This is the front housing of a tilting camera, 60,000 a year, turning behind a dome of 43 mm inner radius; from the tilt axis y is rear and z up, width is limited to 36 and the chin to z -14.5. It shows a 13.6 mm lens bezel at the centre, two 7.7 mm lamps at (x, z) = (±10.1, 15.1), an 8.2 mm sensor cover at (0, 15.5), two 3 mm windows at (±11.2, 7) and a microphone at (-12.4, -0.6). Behind are a lamp board at y -32.5, which traps 1 mm flanges of lamps and sensor, a main board at y -19.6, and a back cover with screws at (±12.6, -9) and (±13.2, 33.8). A microSD card enters from above at y -20.5, under a soft flap 23 x 12.5 x 1 (y -25 to -12.5), and 2.4 mm visor pins slide in both sides, 6 below the axis; lamps warm it to about 65 °C. The lamp board has screws at (±5.6, 8.3), and the main board has one of its own at (12.8, 23.5). The back cover's bearing ears lie in both sides and reach 6.8 mm ahead of the axis. The flap has pegs at (x, y) = (4.4, -23.3) and (0, -15), a tether at (-9.4, -22.4) and a reset button at (8.2, -18.1), which all pass through its seat.

The outside is a ball of 42.4 mm radius, which leaves 0.6 mm to the dome, trimmed to 35.6 mm wide and flat at z = -14.2. Gloss black ABS suits the look and 65 °C.

Nearly everything faces along the lens, so the mould opens that way, with the sides drafted by 1 degree. Only the flap's seat, the card slit and the flap's holes need a slide from above.

The front wall is 1.9 mm, because bezel and flap are sunk into it; sides and chin are 1.2 mm.

Pads behind lamps and sensor end at y = -33.5. That is 1 mm ahead of the lamp board, so the board clamps their flanges without screws or glue. Bosses at y = -32.5 and -19.6 carry the boards. The two at the chin also take the back cover's lower screws, and two longer bosses take the upper ones. The pilots of the chin bosses, the two upper ones and the main board's third boss go 17.5, 14 and 10 mm deep, which leaves 1.7 to 2 mm to the face. At 11.2, 11.2 and 7.6 mm, the bosses would be solid for 6.6, 3.8 and 3.2 mm between pilot and front wall: over 4 mm thick on a 1.9 mm wall, they would leave sink marks in the gloss front. The rings round the deep pilots are 1.5 to 1.7 mm thick at the front. That is still over 60% of the wall, or 1.1 mm, so faint marks remain possible, and the first mouldings must be looked over for them. The longest core pin is 11 times as long as it is thick and could bend, so these pins are hardened and can be changed singly.

The card slit is 11.5 x 1.2 mm under a funnel, and the flap's seat has a floor, so little of the inside lies open. Side slots of 2.6 mm guide the visor's pins.

The model, in build123d:

```python
"""Face shell."""

import functools
import math
from build123d import *

X, Y, Z = Vector(1, 0, 0), Vector(0, 1, 0), Vector(0, 0, 1)
SIDES = (1, -1)
FAR = 200  # longer than any piece
DRAFT, DEEP_DRAFT = 1, 0.6
WALL, THIN_WALL = 1.5, 1.2
GAP = 0.1  # seam between two mouldings
GRIP = 0.05  # a push fit takes out rattle only: the lamp board also shuts the sensor's cover in
FOAM_T, FOAM_SQUEEZE = 1, 0.3
PILOT = 1.6
PILOT_L = 5.6
CHIN_PILOT_L, MAIN_PILOT_L, BROW_PILOT_L = 17.5, 10, 14  # core the long bosses up to the front wall, against sink marks
BOSS = 4.4
HEAD_R = 45
FACE_R, FACE_WALL = 42.4, 1.9
FACE_HALF, CHIN = 17.8, 14.2  # sides and chin of the trimmed ball
BEZEL_D = 13.6
LENS_HOLE = 10.4
FRONT_SEAT = 40.7
SENSOR_Z = 15.5
SENSOR_PIT = 10.4
SENSOR_D = 8.2
LAMP_X = 10.1
LAMP_Z = 15.1
LAMP_D = 7.7
PIPE_X = 11.2
PIPE_Z = 7
PIPE_D = 3
MIC_X, MIC_Z, MIC_HOLE = -12.4, -0.6, 1.2
FLAP_W, FLAP_Y, FLAP_T, FLAP_CORNER = 23, (-25, -12.5), 1, 2
SCOOP_X, SCOOP_Y, SCOOP_W, SCOOP_DEPTH = 0.6, -21.8, 9, 0.7
RESET_X, RESET_Y, RESET_D, RESET_ROOT, SLIT = 8.2, -18.1, 2.8, -23.6, 0.7
LAMP_BOARD_Y, MAIN_BOARD_Y = -32.5, -19.6  # front faces
FLANGE_T, PIPE_SEAT, PIPE_COLLAR = 1, -37, 3.8
CARD_SLIT, SLIT_LEAD, CARD_NECK_Z, FUNNEL_H = (11.5, 1.2), (0.5, 1), 34, 2.8  # the slit passes a microSD card 11 x 1
NAIL_NOTCH, NAIL_GAP, SCOOP_WALL = (5.4, 2.2), 0.5, 0.7
FLAP_PEGS = [(4.4, -23.3), (0, -15)]
PEG_D = 2
TETHER_AT = (-9.4, -22.4)
TETHER_PAD = 3.8
LAMP_SCREWS = [(s * 5.6, 8.3) for s in SIDES]
MAIN_SCREW = (12.8, 23.5)
CHIN_SCREWS, BROW_SCREWS = [(s * 12.6, -9) for s in SIDES], [(s * 13.2, 33.8) for s in SIDES]
BROW_SEAT = -3  # where the upper screws join the two shells
EAR_R = 6.8
CRANK_D = 2.4
CRANK_SLOT_Z = -6
CRANK_SLOT_END = -33.2
MAIN_OUTLINE = ((15.6, -12.3), (15.6, 27.1), (10.8, 32.6), (7.9, 34))
CARD_SOCKET = (13.85, 15.95, 1.68)
CARD_MOUTH_Z = 33.3
LAMP_BOARD_HALF = 15.8


def tan(degrees):
    return math.tan(math.radians(degrees))


def pins(spots, way, d, length, draft=DRAFT, mode=Mode.ADD):
    """Round bosses from each spot along way, d across at the spot and narrowing by the draft."""
    with Locations(*[Plane(spot, z_dir=way) for spot in spots]):
        foot = (Align.CENTER, Align.CENTER, Align.MIN)
        if draft:
            Cone(d / 2, d / 2 - length * tan(draft), length, align=foot, mode=mode)
        else:
            Cylinder(d / 2, length, align=foot, mode=mode)


def holes(spots, way, d, length, draft=0):
    pins(spots, way, d, length, draft, Mode.SUBTRACT)


def ribs(spots, way, size, length, draft=DRAFT, mode=Mode.ADD):
    """Oblong ribs from each spot along way; size is across x first, or across y for a rib along x."""
    for spot in spots:
        with BuildSketch(Plane(spot, Y if abs(way.X) else X, way)) as foot:
            Rectangle(*size)
        extrude(foot.sketch, length, dir=way, taper=draft, mode=mode)


def block(x, y, z, mode=Mode.ADD):
    """A box between two values on each axis."""
    with Locations((sum(x) / 2, sum(y) / 2, sum(z) / 2)):
        Box(abs(x[1] - x[0]), abs(y[1] - y[0]), abs(z[1] - z[0]), mode=mode)


def outline(*corners, mode=Mode.ADD):
    """A polygon in the sketch at hand."""
    turn = sum(a[0] * b[1] - a[1] * b[0] for a, b in zip(corners, corners[1:] + corners[:1]))
    Polygon(*(corners if turn > 0 else corners[::-1]), align=None, mode=mode)


def both(*corners):
    """The right half of an outline, completed by its mirror image."""
    return (*corners, *[(-u, v) for u, v in corners[::-1]])


def at_y(y, spots):
    return [(x, y, z) for x, z in spots]


def at_z(z, spots):
    return [(x, y, z) for x, y in spots]


ALL = (-FAR, FAR)
LAMPS = [(s * LAMP_X, LAMP_Z) for s in SIDES]
PIPES = [(s * PIPE_X, PIPE_Z) for s in SIDES]
PAD_Y = LAMP_BOARD_Y - FLANGE_T
MIC_H = 1.5
MIC_SEAT = LAMP_BOARD_Y - MIC_H - FOAM_T + FOAM_SQUEEZE
FLAP_SEAT, CARD_Y = FACE_R - FLAP_T, MAIN_BOARD_Y - CARD_SOCKET[2] / 2 - GAP
NOTCH_WAY = Vector(0, -1, 0).rotate(Axis.X, -53)
NOTCH_BACK = Plane(NOTCH_WAY * (FACE_R - FACE_WALL - NAIL_GAP), z_dir=-NOTCH_WAY)  # a flat inside keeps the wall behind the nail notch
TETHER_Z = 31.2  # the flat pad that stops the tether's head


def ball(radius, mode=Mode.ADD):
    Sphere(radius, rotation=(0, 90, 180), mode=mode)


def face_body(wall=0, past=0):
    """The trimmed ball in front of the tilt axis, less a wall."""
    with BuildPart() as body:
        ball(FACE_R - wall * FACE_WALL / THIN_WALL)
        grow = past * tan(DRAFT) - wall
        ribs([(0, past, HEAD_R - CHIN)], -Y, (2 * (FACE_HALF + grow), 2 * (HEAD_R + grow)), 2 * HEAD_R, mode=Mode.INTERSECT)
    return body.part


def flap_outline(grow):
    """The card flap from above, larger all round by grow."""
    with BuildSketch() as flap:
        with Locations((0, sum(FLAP_Y) / 2)):
            RectangleRounded(FLAP_W + 2 * grow, FLAP_Y[1] - FLAP_Y[0] + 2 * grow, FLAP_CORNER + grow)
    return flap.sketch


def flap_layer(grow, radii):
    """What lies within the card flap's outline between two spheres."""
    with BuildPart() as layer:
        extrude(flap_outline(grow), HEAD_R)
        Sphere(radii[1], rotation=(0, 90, 0), mode=Mode.INTERSECT)
        Sphere(radii[0], rotation=(0, 90, 0), mode=Mode.SUBTRACT)
    return layer.part


def scoop(wall=0):
    """The egg-shaped hollow for the fingertip, with a wall round it."""
    centre = Vector(SCOOP_X, SCOOP_Y, math.sqrt(FACE_R**2 - SCOOP_X**2 - SCOOP_Y**2)) * (1 + 2.4 / FACE_R)
    with BuildPart() as body:
        with BuildSketch(Plane.XZ):
            Ellipse(SCOOP_W * 0.75 + wall, SCOOP_DEPTH + 2.5 + wall)
            outline(*both((FAR, 0), (FAR, FAR)), mode=Mode.INTERSECT)
        revolve(axis=Axis.X)
    return body.part.translate(centre)


def card_slit():
    """The card's way from the flap's seat down to the socket's mouth: a funnel, then a slit."""
    with BuildPart() as slit:
        for z, lead in ((CARD_NECK_Z, (0, 0)), (CARD_NECK_Z + FUNNEL_H, SLIT_LEAD)):
            with BuildSketch(Plane.XY.offset(z)):
                with Locations((0, CARD_Y)):
                    Rectangle(*[size + 2 * more for size, more in zip(CARD_SLIT, lead)])
        loft()
        ribs([(0, CARD_Y, CARD_MOUTH_Z)], Z, CARD_SLIT, CARD_NECK_Z - CARD_MOUTH_Z, 0)
    return slit.part


def nail_notch():
    """Lets a nail under the flap's front edge: the face's skin is sunk there, and the flap is thinner."""
    with BuildPart() as notch:
        with BuildSketch():
            with Locations((0, FLAP_Y[0] - GAP)):
                SlotOverall(*NAIL_NOTCH)
        extrude(amount=HEAD_R)
        ball(FLAP_SEAT - NAIL_GAP / 2, Mode.SUBTRACT)
    return notch.part


def crank_slots():
    """The slots in the face's two sides for the visor's pins, open to the rear."""
    with BuildPart() as slots:
        ribs([(0, CRANK_SLOT_END, CRANK_SLOT_Z)], Y, (FAR, CRANK_D + 2 * GAP), -CRANK_SLOT_END, -DRAFT / 2)
        block((-LAMP_BOARD_HALF, LAMP_BOARD_HALF), ALL, ALL, Mode.SUBTRACT)
    return slots.part


def ear_outline(grow=0):
    with BuildSketch(Plane.YZ) as ear:
        with Locations((1, 0)):
            Circle(EAR_R + 1 + grow)
        outline((-FAR, -FAR), (0, -FAR), (0, FAR), (-FAR, FAR), mode=Mode.INTERSECT)
    return ear.sketch


@functools.cache
def make_face_shell():
    with BuildPart() as shell:
        add(face_body())
        with BuildPart(mode=Mode.SUBTRACT):  # the room, with pads and bosses left standing
            add(face_body(THIN_WALL, 1))
            split(bisect_by=NOTCH_BACK)
            for spots, y, d in (([(0, 0)], -FRONT_SEAT + WALL, BEZEL_D + 2), (LAMPS, PAD_Y, LAMP_D + 2.2), ([(0, SENSOR_Z)], PAD_Y, SENSOR_PIT + 1.8), (PIPES, PIPE_SEAT, PIPE_COLLAR + 1.4),
                                ([(MIC_X, MIC_Z)], MIC_SEAT, 2 * MIC_HOLE + 2), (LAMP_SCREWS, LAMP_BOARD_Y, BOSS - 0.2),
                                (CHIN_SCREWS + [MAIN_SCREW], MAIN_BOARD_Y, BOSS - 0.2), (BROW_SCREWS, BROW_SEAT, BOSS - 0.2)):
                holes(at_y(y, spots), -Y, d, HEAD_R + y, -DEEP_DRAFT)
            ribs([(math.copysign(FACE_HALF - 1.5, x), y, z) for spots, y in ((CHIN_SCREWS + [MAIN_SCREW], MAIN_BOARD_Y), (BROW_SCREWS, BROW_SEAT)) for x, z in spots],
                 -Y, (5, 1.2), HEAD_R / 2, -DEEP_DRAFT, Mode.SUBTRACT)
            ribs([(-FACE_HALF + 1.5, MAIN_BOARD_Y, MAIN_SCREW[1])], -Y, (5, 1.2), HEAD_R / 2, -DEEP_DRAFT, Mode.SUBTRACT)
            # flat pads carry the card's slit down to the socket, and stop the tether's head
            for x, y, z, wide in ((0, MAIN_BOARD_Y + 1, MAIN_OUTLINE[-1][1] + 2 * GAP, CARD_SOCKET[0] - 0.4), (0, CARD_Y, CARD_MOUTH_Z + 2 * GAP, CARD_SOCKET[0] - 0.4),
                                  (TETHER_AT[0], TETHER_AT[1] + TETHER_PAD / 2, TETHER_Z, TETHER_PAD)):
                ribs([(x, y, z + 2)], -Y, (wide, 4), HEAD_R / 4, -DEEP_DRAFT, Mode.SUBTRACT)
        for spots, y, deep in ((LAMP_SCREWS, LAMP_BOARD_Y, PILOT_L), (CHIN_SCREWS, MAIN_BOARD_Y, CHIN_PILOT_L), ([MAIN_SCREW], MAIN_BOARD_Y, MAIN_PILOT_L), (BROW_SCREWS, BROW_SEAT, BROW_PILOT_L)):
            holes(at_y(y, spots), -Y, PILOT, deep, DEEP_DRAFT)
        # lens, motion sensor, lamps, small windows and microphone
        holes([(0, -FRONT_SEAT, 0)], -Y, BEZEL_D + 2 * GAP, FACE_WALL)
        holes([(0, -FRONT_SEAT, 0)], Y, LENS_HOLE, FACE_WALL)
        holes([(0, PAD_Y, SENSOR_Z)], -Y, SENSOR_D - 2 * GRIP, WALL + 1)
        holes([(0, PAD_Y - WALL, SENSOR_Z)], -Y, SENSOR_PIT - 0.8, FACE_R + PAD_Y, -5)
        holes(at_y(PAD_Y, LAMPS), -Y, LAMP_D, FACE_R + PAD_Y, -DEEP_DRAFT)
        holes(at_y(PAD_Y, PIPES), -Y, PIPE_D + GAP, FACE_R + PAD_Y)
        holes([(MIC_X, PAD_Y, MIC_Z)], -Y, MIC_HOLE, FACE_R + PAD_Y)
        holes([(MIC_X, MIC_SEAT, MIC_Z)], -Y, 2 * MIC_HOLE, 4.4, 9)
        # closed seat of the card flap; in it the card's slit with its lead-in, dents for the flap's scoop and for the nail, and the flap's holes
        add(flap_layer(2 * GAP, (FLAP_SEAT, HEAD_R)), mode=Mode.SUBTRACT)
        add(scoop(SCOOP_WALL + GAP), mode=Mode.SUBTRACT)
        add(card_slit(), mode=Mode.SUBTRACT)
        holes(at_z(TETHER_Z - 2, [TETHER_AT, *FLAP_PEGS]), Z, PEG_D, HEAD_R)
        with BuildSketch(Plane.XY.offset(TETHER_Z - 2)):  # room for the reset button and its tongue to sink
            with Locations((RESET_X, RESET_Y)):
                Circle(RESET_D / 2 + GAP)
                Rectangle(RESET_D - SLIT + 2 * GAP, RESET_Y - RESET_ROOT - 0.4, align=(Align.CENTER, Align.MAX))
        extrude(amount=HEAD_R, mode=Mode.SUBTRACT)
        add(nail_notch(), mode=Mode.SUBTRACT)
        # notches for the ears of the back shell and slots for the visor
        extrude(ear_outline(GAP), FACE_HALF + 1, both=True, mode=Mode.SUBTRACT)
        add(crank_slots(), mode=Mode.SUBTRACT)
    return shell.part


result = make_face_shell()
```
